- Gives a standing driver of up to 90 kg a sure footing on a steel platform, with wet shoes and splashed detergent.
- Datum: the platform's front wall, on the centre line; distances run rearward.
- The platform is flat from 5 mm, where the bend ends, to its rear edge at 300 mm. Side walls stand 191 mm each side of the centre.
- Two pedals are screwed to the platform. Each is 70 mm wide and 120 mm long, centred 120 mm back and 90 mm to each side.
- The step may rise by 10 mm at most.
- Yearly need: 300.

EPDM stands water and detergent. But smooth rubber turns slippery under a film of detergent, and wouldn't give a sure footing. So the top has round studs, 6 mm across and 1 mm high, which let the film escape from under the sole and grip in every direction. They stand 14 mm from centre to centre, which leaves channels of 8 mm between them. The sheet under them is 4 mm thick; the 5 mm are measured over the studs. A sheet of 5 mm keeps the step low, and a steel-rule die cuts outline and openings in one stroke. The cuts run between the studs; if the sheet lies a little off under the die, a clipped stud does no harm.

The mat is 370 × 284 mm. That leaves 6 mm to each side wall, and at the front it starts 12 mm back, clear of the platform's bend, so it lies flat. It ends 4 mm short of the rear edge, where shoes would otherwise catch and peel it.

The two openings are 74 × 124 mm, 2 mm larger than the pedals all round, so the pedals stand on steel and can be changed with the mat in place. Outer corners have a 10 mm radius, which makes them harder to lift. The mat is glued down.

The part in build123d (millimetres):

```python
"""Mat. Its underside lies on z = 0; y runs rearward, and the platform's front wall stands at y = 780."""

import math
from build123d import *

MAT_T = 5  # over the studs
STUD_D, STUD_H, STUD_PITCH = 6, 1, 14  # between them the film of detergent escapes from under the sole
STUD_ROWS = (26, 20)  # across and along; all edges run between the studs
MAT_HALF = 185
MAT_Y = (792, 1076)
PEDAL_AT = (90, 900)
PEDAL = (70, 120)
Z = Vector(0, 0, 1)
SIDES = (-1, 1)


def outline(corners, inset=0):
    """A face through corners (u, v) or (u, v, radius), with all its edges moved in by inset."""
    points = [Vector(c[0], c[1]) for c in corners]
    sense = math.copysign(1, sum(a.cross(b).Z for a, b in zip(points, points[1:] + points[:1])))
    edges, ends = [], []
    for k, point in enumerate(points):
        before, after = (point - points[k - 1]).normalized(), (points[(k + 1) % len(points)] - point).normalized()
        point += Z.cross(before + after) * (sense * inset / (1 + before.dot(after)))
        turn = math.atan2(before.cross(after).Z, before.dot(after))
        radius = corners[k][2] - math.copysign(1, turn) * sense * inset if corners[k][2:] and corners[k][2] else 0
        run = max(radius, 0) * math.tan(abs(turn) / 2)
        ends.append((point - before * run, point + after * run))
        if run:
            edges.append(Edge.make_tangent_arc(ends[-1][0], before, ends[-1][1]))
    edges += [Edge.make_line(a[1], b[0]) for a, b in zip(ends, ends[1:] + ends[:1]) if (a[1] - b[0]).length > 1e-6]
    face = Face(Wire(edges))
    return face if face.normal_at().Z > 0 else -face


def mirrored(half):
    """The corners of a symmetric outline, from those of its +u half."""
    return [*half, *((-c[0], *c[1:]) for c in half[::-1] if c[0])]


def slab(w, h, r=0, u=0, v=0):
    """The corners of a rectangle about (u, v)."""
    return [(u + a * w / 2, v + b * h / 2, r) for a, b in ((1, -1), (1, 1), (-1, 1), (-1, -1))]


def both(x, *rest):
    return [(side * x, *rest) for side in SIDES]


MAT_OUTLINE, MAT_HOLES = mirrored([(MAT_HALF, y, 10) for y in MAT_Y]), [slab(PEDAL[0] + 4, PEDAL[1] + 4, 4, *spot) for spot in both(*PEDAL_AT)]

with BuildPart() as mat:
    with BuildSketch():
        add(outline(MAT_OUTLINE))
        add([outline(hole) for hole in MAT_HOLES], mode=Mode.SUBTRACT)
    extrude(amount=MAT_T - STUD_H)
    with BuildSketch(Plane.XY.offset(MAT_T - STUD_H)):
        with Locations((0, sum(MAT_Y) / 2)), GridLocations(STUD_PITCH, STUD_PITCH, *STUD_ROWS):
            Circle(STUD_D / 2)
        add([outline(hole) for hole in MAT_HOLES], mode=Mode.SUBTRACT)  # no studs in the openings
    extrude(amount=STUD_H)

result = mat.part
```
